Design the piece that carries a servo motor behind a robot's elbow, in line with a shaft inside a tube. Distances run forward along the shaft's axis, from the motor's mounting face.

- Motor: 6.5 kg, 110 mm square, 95 mm pilot, four 9 mm holes on a 130 mm circle. Its peak torque is 15 N m.
- A 10 mm steel plate begins at 80 mm. It has a 70 mm bore, four M8 threads on the motor's circle, and clearance for two M5 screws 46 mm either side of the axis.
- A coupling, 34 mm in diameter, turns between 12 and 58 mm.
- The tube, 30 mm in diameter, starts at 61 mm. A 6006 bearing (30 × 55 × 13), its rear face at 65 mm, must hold it endwise in both directions at 3,000 rpm.
- Two neighbouring motors leave 74 mm on one side of the axis.

Yearly need: 200 pieces.

Motor, shaft and tube must share one axis, so a single piece locates all three. It is milled from a block of 6061-T6 in two set-ups. The block is 110 mm square like the motor, 19 mm clear of the neighbours, and 80 mm long, or 84 mm with its spigot.

At the rear a 95 mm recess takes the motor's pilot. Ahead of it a 70 mm bore leaves the coupling 18 mm of air all round, with 20 mm of wall at the flats.

At the front a 4 mm spigot centres the piece in the plate. The 55 mm bearing seat is bored from that end and stops at a shoulder at 65 mm. A circlip groove in front of the bearing closes it in, so the tube is held both ways. The 48 mm hole through the shoulder clears the coupling's end.

Long M8 screws pass through motor and block into the plate. Two M5 threads hold the block to the plate by itself, so it stays when the motor comes off.

The part in OpenSCAD (millimetres):

```openscad
// J6 bell. z runs forward along the shaft's axis, and the motor's mounting face lies at z = 30.

$fn = 192;
eps = 0.01;

PLAY = 0.02;  // what a slip fit takes off a shaft's diameter

// M5 thread and M8 clearance
M5_PITCH = 0.8;
M8_CLEAR = 9;

// Motor
MOTOR_PILOT = 95;
MOTOR_CIRCLE = 130;

// Bearing 6006 and its circlip
B6006 = [30, 55, 13];
CLIP_GROOVE = 58;
CLIP_THICK = 2;

BELL_LENGTH = 80;
BELL_PILOT = 70;
MIDDLE_BEARING = 95;
BELL_X = 30;
BELL_FRONT = BELL_X + BELL_LENGTH;
BELL_SPIGOT = 4;
BELL_SQUARE = 110;
BELL_CORNER = 3;
BELL_SCREWS = [[0, -46], [0, 46]];

// A round seat that runs up from its mouth at z = 0, with a chamfer as its lead.
module seat(d, depth, lead = 0) {
    r = d / 2;
    rotate_extrude()
        polygon([[0, -eps], [r + lead + eps, -eps], [r, lead], [r, depth], [0, depth]]);
}

// A tapped hole that runs up from its mouth at z = 0, with its core drilled three pitches deeper.
module tapped(d, pitch, depth) {
    r = d / 2;
    core = r - pitch / 2;
    drilled = depth + 3 * pitch;
    rotate_extrude()
        polygon([[0, -eps], [r, -eps], [r, depth], [core, depth],
                 [core, drilled], [0, drilled + core * 0.36]]);
}

module body() {
    translate([0, 0, BELL_X])
        linear_extrude(BELL_LENGTH)
            offset(r = BELL_CORNER)
                square(BELL_SQUARE - 2 * BELL_CORNER, center = true);
    translate([0, 0, BELL_FRONT - 1])
        cylinder(d = BELL_PILOT - PLAY, h = BELL_SPIGOT + 1);
}

module motor_side() {
    // motor pilot
    translate([0, 0, BELL_X])
        seat(MOTOR_PILOT, 6, 0.5);
    // room for the coupling
    translate([0, 0, BELL_X + 6])
        seat(70, 50);
}

module plate_side() {
    // bearing seat
    translate([0, 0, BELL_FRONT + BELL_SPIGOT])
        mirror([0, 0, 1])
            seat(B6006[1], BELL_FRONT + BELL_SPIGOT - MIDDLE_BEARING, 1);
    // way through
    translate([0, 0, MIDDLE_BEARING])
        mirror([0, 0, 1])
            seat(48, 10);
    // screws
    for (a = [45 : 90 : 315])
        rotate([0, 0, a])
            translate([MOTOR_CIRCLE / 2, 0, BELL_X - eps])
                cylinder(d = M8_CLEAR, h = BELL_LENGTH + 2 * eps);
    // plate screws
    for (p = BELL_SCREWS)
        translate([p[0], p[1], BELL_FRONT])
            mirror([0, 0, 1])
                tapped(5, M5_PITCH, 13);
}

// The groove of the circlip that bears on the bearing.
module bell_groove() {
    translate([0, 0, MIDDLE_BEARING + B6006[2]])
        cylinder(d = CLIP_GROOVE, h = CLIP_THICK + 0.1);
}

difference() {
    body();
    motor_side();
    plate_side();
    bell_groove();
}
```
